- Drives the sliding deck of a pipetting machine through 671 mm, many times a day for five years.
- Datum: motor shaft's axis; heights from the plate that the motor hangs under.
- Shaft: 5 mm, ending at height 12 mm, with a flat 0.5 mm deep along its last 15 mm.
- Rack: stainless steel, module 0.8, 20° pressure angle, pitch line 8 mm from the axis, teeth from height 10 to 16 mm. Its tooth spaces are 0.06 mm wider than nominal.
- Room: a guide rail passes 10 mm from the axis, opposite the rack. The deck's underside is at height 15.5 mm.
- The motor stalls at 0.33 N m. A hand caught by the deck may feel 50 N at most.
- Drips of water or 70 % ethanol can reach it.
- Quantity: 150 a year.

A pitch line 8 mm from the axis and module 0.8 give 16 / 0.8 = 20 teeth, enough to avoid undercut at 20°. The tips reach 8.8 mm, 1.2 mm short of the rail. At stall the deck pushes with 0.33 / 0.008 = 41 N, under the 50 N allowed.

I choose brass, turned and then hobbed on its reamed bore. It runs well against a stainless rack, where stainless on stainless could gall, and it doesn't rust. With 5 mm of the 6 mm face in mesh, a tooth sees about 41 / (5 x 0.8 x 0.32) = 32 MPa.

The hub sits below the teeth, because the set screw must reach the shaft's flat underneath the rack. It is 7.5 mm long and 13.5 mm in diameter, just inside the 14 mm root circle, so the hob runs out freely. An M3 thread leads through it to the bore.

The teeth are 0.06 mm thinner than nominal. With the rack's share that makes 0.12 mm of backlash, so the mesh doesn't bind.

CAD program (build123d, mm):

```python
"""Pinion; z = 0 is the hub's lower end, 1.5 mm above the plate that the motor hangs under."""

from math import acos, cos, degrees, pi, radians, sin, tan
from build123d import *

UP = (0, 0, 1)
DOWN = (0, 0, -1)
RIGHT = (1, 0, 0)
TAPPED = {2.5: 8, 3: 10, 4: 12, 5: 17}  # depth of blind holes
MODULE, TEETH, BACKLASH, FACE, HUB_L, HUB_D = 0.8, 20, 0.06, 6, 7.5, 13.5  # rack and pinion
PITCH_R = MODULE * TEETH / 2


def turned(*profile):
    """A profile of (diameter, z), revolved about z."""
    with BuildSketch(Plane.XZ) as half:
        Polygon(*[(d / 2, z) for d, z in profile], align=None)
    revolve(half.sketch.faces(), Axis.Z)


def facing(point, out):
    return Plane(point, z_dir=out).location


def drill(points, z, d, depth=None, out=UP):
    """Holes from a face that looks toward out; without a depth they are blind threads."""
    with Locations(*[facing((x, y, z), out) for x, y in points]):
        Cylinder(d / 2, depth or TAPPED[d], align=(Align.CENTER, Align.CENTER, Align.MAX), mode=Mode.SUBTRACT)


base, root, tip = PITCH_R * cos(radians(20)), PITCH_R - 1.25 * MODULE, PITCH_R + MODULE
involute = lambda r: tan(acos(base / r)) - acos(base / r)
half = lambda r: (pi * MODULE / 2 - BACKLASH) / (2 * PITCH_R) + involute(PITCH_R) - involute(max(r, base))
point = lambda r: (r * cos(half(r)), -r * sin(half(r)))
with BuildSketch() as tooth:
    with BuildLine():
        Line((0, 0), point(base))
        Spline([point(base + (tip - base) * (k / 5) ** 2) for k in range(6)])
        mirror(about=Plane.XZ)
        CenterArc((0, 0), tip, -degrees(half(tip)), 2 * degrees(half(tip)))
    make_face()
with BuildPart() as pinion:
    with BuildSketch(Plane.XY.offset(HUB_L)):
        Circle(root)
        with PolarLocations(0, TEETH):
            add(tooth.sketch)
    extrude(amount=FACE, dir=UP)
    turned((0, 0), (HUB_D, 0), (HUB_D, HUB_L), (0, HUB_L))
    drill([(0, 0)], 0, 5, HUB_L + FACE, DOWN)
    drill([(HUB_D / 2, 0)], HUB_L / 2, 3, HUB_D / 2, RIGHT)

result = pinion.part
```
